Two gearmotors lie side by side in a crawler's hull, bolted at one end only. Design the support for their free ends; it also carries the main circuit board and keeps the battery down.

Datum: hull centreline and drive shaft height, looking along the motors.
- Motors: 41.8 mm across, centres at x ±22.2, z 24.3; 0.7 kg each, jolts of 2 g.
- Drive shafts: 8 mm, at x ±10.5, z 0, turning; stay clear.
- Board: underside at z 48, M3 screws at x ±5.
- Battery: top at z -11.5.
- Hull walls: x ±51 up to z 29, ±45 to 39, ±41 to 44.5 and ±34 to 52. At z 3 each wall has a 4.1 mm hole for a 4 mm dowel.

The hull's halves close from both sides and must meet each other first. 150 a year, dry inside.

Even the whole weight of a motor at 2 g is only about 14 N, so position matters here more than strength. One 8 mm plate of 6061 does all three jobs, milled in profile.

Two 42 mm bores leave the motors 0.1 mm of play a side. Only 2.4 mm of metal would remain between the bores, so it is milled away. A wide gap below it lets the shafts through, and the plate becomes an arch on two legs. Outside the bores the wall goes down to about 1.3 mm where the hull slopes in, enough for this load.

The feet end at z -11, 0.5 mm over the battery. The sides stop at ±50.7, which leaves 0.3 mm to each hull wall, so the halves close on each other. Dowels sit 5.5 mm deep in reamed side holes, and two M3 threads in the top edge take the board.

CAD program (CadQuery, mm):

```python
"""Motor cradle. Carries the motors' tails and the main board, and keeps the battery down, its top 7.5 under the shafts."""

import math
import cadquery as cq

BAY_STEPS = [(27, 63), (34, 52), (41, 44.5), (45, 39), (51, 29)]  # depth from the seam and ceiling
LOCATOR_DEPTH = 5.5
SHAFT_X = 10.5
BEVEL_PINION = 14
DRIVE_M = 1
DRIVE_TEETH = 27
MOTOR_ANGLE = 360 / BEVEL_PINION  # the motors stand this far out from straight above their shafts
MOTOR_X = SHAFT_X + DRIVE_M * DRIVE_TEETH * math.sin(math.radians(MOTOR_ANGLE))
MOTOR_Z = DRIVE_M * DRIVE_TEETH * math.cos(math.radians(MOTOR_ANGLE))
SIDE_PLAY = 0.3
PLATE_BAY, CRADLE_BAY = BAY_STEPS[3][0], BAY_STEPS[4][0]
PLATE_X = PLATE_BAY - SIDE_PLAY
PLATE_FOOT = -11
CRADLE_T = 8
CRADLE_X = CRADLE_BAY - SIDE_PLAY
CRADLE_PIN_Z = 3
BOARD_Z = 48
BOARD_SCREW_X = 5
PITCH = {1.6: 0.35, 2: 0.4, 2.5: 0.45, 3: 0.5, 4: 0.7, 5: 0.8, 6: 1, 8: 1.25}


def window(u, v, r=0):
    block = (
        cq.Workplane("XZ")
        .center((u[0] + u[1]) / 2, (v[0] + v[1]) / 2)
        .rect(u[1] - u[0], v[1] - v[0])
        .extrude(-CRADLE_T)
    )
    return block.edges("|Y").fillet(r) if r else block


def both_sides(half):
    """An outline from its right half."""
    return half + [(-x, z) for x, z in reversed(half)]


def ream(at, d, depth):
    """H7 holes; a blind one is drilled a little deeper."""
    return (
        cq.Workplane("XZ", origin=at)
        .polyline([
            (0, 0), (0, d / 2), (-depth, d / 2), (-depth, d / 2 - 0.1),
            (-depth - 1, d / 2 - 0.1), (-depth - 1 - 0.18 * d, 0),
        ])
        .close()
        .revolve(360, (0, 0), (1, 0))
    )


def tap(at, d, depth):
    pitch = PITCH[d]
    core, drilled = (d - pitch) / 2, depth + 2 * pitch
    return (
        cq.Workplane("XZ", origin=at)
        .polyline([
            (0, 0), (d / 2, 0), (d / 2, -depth), (core, -depth),
            (core, -drilled), (0, -drilled - 0.36 * core),
        ])
        .close()
        .revolve(360, (0, 0), (0, 1))
    )


cradle = (
    cq.Workplane("XZ")
    .polyline(both_sides([(CRADLE_X, PLATE_FOOT), (CRADLE_X, 14), (PLATE_X, 28), (41, 37.5), (33.5, 44.5), (29, BOARD_Z)]))
    .close()
    .extrude(-CRADLE_T)
    .edges("|Y").edges("<Z").fillet(2)
)
cradle = cradle.cut(window((-17, 17), (PLATE_FOOT - 6, 5.5), 4))

motors = (
    cq.Workplane("XZ")
    .pushPoints([(MOTOR_X, MOTOR_Z), (-MOTOR_X, MOTOR_Z)])
    .circle(42 / 2)
    .extrude(-CRADLE_T)
)
cradle = cradle.cut(motors)

pin = ream((CRADLE_X, CRADLE_T / 2, CRADLE_PIN_Z), 4, LOCATOR_DEPTH)
screw = tap((BOARD_SCREW_X, CRADLE_T / 2, BOARD_Z), 3, 7.5)
for cutter in (pin, screw):
    cradle = cradle.cut(cutter).cut(cutter.mirror("YZ"))

cradle = cradle.cut(window((-6, 6), (MOTOR_Z - 10, MOTOR_Z + 9), 3))
cradle = cradle.cut(window((-14, 14), (0, MOTOR_Z)))

result = cradle
```
